Two panels, one above the other, form a toy robot's chest armour, and a single part should serve as both, turned by 180° for the lower place. With the middle of their common seam on the mounting plane as datum, each panel is held by two split pins that stand 6 mm out of that plane, 18 mm to either side and 15 mm from the seam; side armour meets the panels 27 mm to either side and is pinned to them 3 mm above the plane, 9 mm from the seam in the upper panel and 3 mm from it in the lower. The chest is what hits the floor when the robot falls forward, a child snaps the panels on by hand, and 60,000 are made a year.

Since one part does both jobs, each end gets both holes, 3 and 9 mm from the seam, and each place uses one of them. That saves a mould.

The panel is a 54 x 18 mm shell, 11.5 mm deep at the seam, curving down toward its outer edge. The skin is 1.5 mm thick, and the end walls are about 2.2 mm, so that the side armour's pins can catch behind them. ABS is tough enough for a light shell and comes out of the mould in its final colour.

Two posts, 7.3 mm across, take the mounting pins in holes 6 mm deep. Above the pins the holes open through the face. Slides form both ends and the seam face. A 1.6 mm bevel runs along the seam, except over the middle 14 mm and the end walls, and there is one plain 4 mm hole in each end.

CAD program (OpenSCAD, mm):

```openscad
// Chest panel. Its back is z = 0, and it meets its twin along y = 0.

$fn = 96;
eps = 0.01;

GRID = 6;
HALF = GRID / 2;
DRAFT = 0.6;
SLOPE = tan(DRAFT);
HOLE_D = 4;
STEP_D = 5;
STEP_H = 0.8;
THIN = HALF - STEP_H;  // the wall that a short pin's barb reaches behind
EDGE_R = 0.4;
SKIN = 1.5;  // armour shells
SERVO_W = 30;
EYE_D = 7.2;
CHEST_L = 54;
CHEST_W = 18;
CHEST_H = 11.5;
CHEST_EDGE = 5.5;
CHEST_FLAT = 3;
CHEST_BRIDGE = 14;
CHEST_EYE = [18, 15];
CHEST_END_HOLES = [[3, 3], [9, 3]];
CHEST_PLAIN_HOLE = [3, 8.4];

end = CHEST_L / 2;

// A stepped pin hole from z = 0 down.
module pin_hole(length = GRID) {
    translate([0, 0, -length]) cylinder(d = HOLE_D, h = length);
    for (z = [0, -length])
        translate([0, 0, z]) cylinder(d = STEP_D, h = 2 * STEP_H, center = true);
}

// A pin hole that is cored from one side only, from z = 0 down.
module wall_hole(length = HALF) {
    translate([0, 0, -length - 0.4]) cylinder(d = HOLE_D, h = length + 0.4);
    cylinder(d = STEP_D, h = 2 * STEP_H, center = true);
}

// A drafted round boss, d across at its root on z = 0.
module post(d, height) {
    cylinder(r1 = d / 2, r2 = d / 2 - height * SLOPE, h = height);
}

// A drafted counterbore, d across at its floor on z = 0.
module sink(d, height) {
    cylinder(r1 = d / 2, r2 = d / 2 + height * SLOPE, h = height);
}

// A drafted pocket, of that size at its mouth on z = 0.
module pad(length, width, height) {
    l = length + 2 * eps * SLOPE;
    w = width + 2 * eps * SLOPE;
    shrink = 2 * (height + eps) * SLOPE;
    translate([0, 0, -eps])
        linear_extrude(height + eps, scale = [(l - shrink) / l, (w - shrink) / w])
            square([l, w], center = true);
}

// A section whose top is level as far as y = flat, and then falls in an arc to z = edge at y = width.
module vault(crown, flat, width, edge, below = SERVO_W) {
    run = width - flat;
    fall = crown - edge;
    radius = (run * run + fall * fall) / (2 * fall);
    sweep = asin(run / radius);
    steps = 48;
    polygon(concat(
        [[width, -below], [-GRID, -below], [-GRID, crown]],
        [for (i = [0:steps]) let (a = sweep * i / steps)
            [flat + radius * sin(a), crown - radius + radius * cos(a)]]
    ));
}

module chest_vault(inset = 0) {
    vault(CHEST_H - inset, CHEST_FLAT, CHEST_W + 0.5, CHEST_EDGE - 0.5 - 1.3 * inset);
}

// Extrudes a YZ section along x, to both sides of x = 0.
module along_x(length) {
    rotate([90, 0, 90]) linear_extrude(length, center = true) children();
}

module chest_section() {
    intersection() {
        chest_vault();
        polygon([[0, 0], [2 * GRID, 0], [CHEST_W, CHEST_EDGE - 2], [CHEST_W, CHEST_H], [0, CHEST_H]]);
    }
}

// The solid panel, with rounded edges around both ends.
module block() {
    hull()
        for (a = [0:7.5:90])
            along_x(2 * (end - EDGE_R + EDGE_R * sin(a)))
                offset(delta = -EDGE_R * (1 - cos(a)))
                    chest_section();
}

module shell() {
    difference() {
        block();
        intersection() {
            translate([0, CHEST_W, 0])
                pad(CHEST_L - 2 * THIN + 0.1, 2 * (CHEST_W - 2), CHEST_H);
            along_x(CHEST_L) chest_vault(SKIN);
        }
        pad(CHEST_L - 2 * THIN + 0.1, GRID, CHEST_H - 4.5);
    }
}

module eye_posts() {
    intersection() {
        for (side = [1, -1])
            translate([side * CHEST_EYE[0], CHEST_EYE[1], CHEST_H])
                rotate([180, 0, 0]) post(EYE_D + 0.1, CHEST_H);
        along_x(CHEST_L) chest_vault(0.3);
    }
}

difference() {
    union() {
        shell();
        eye_posts();
    }
    for (side = [1, -1]) {
        translate([side * CHEST_EYE[0], CHEST_EYE[1], GRID]) {
            pin_hole();
            sink(STEP_D + 0.1, GRID);
        }
        for (p = CHEST_END_HOLES)
            translate([side * end, p[0], p[1]])
                rotate([0, side * 90, 0]) wall_hole(THIN - 0.2);
        translate([side * end, CHEST_PLAIN_HOLE[0], CHEST_PLAIN_HOLE[1]])
            rotate([0, side * 90, 0])
                translate([0, 0, -THIN - 0.2]) cylinder(d = HOLE_D, h = THIN + 0.2 + eps);
        // the groove between the two panels
        translate([side * (end - THIN + CHEST_BRIDGE / 2) / 2, 0, 0])
            along_x(end - THIN - CHEST_BRIDGE / 2)
                polygon([[-eps, CHEST_H - 1.6 - eps], [1.6 + eps, CHEST_H + eps], [-eps, CHEST_H + eps]]);
    }
}
```
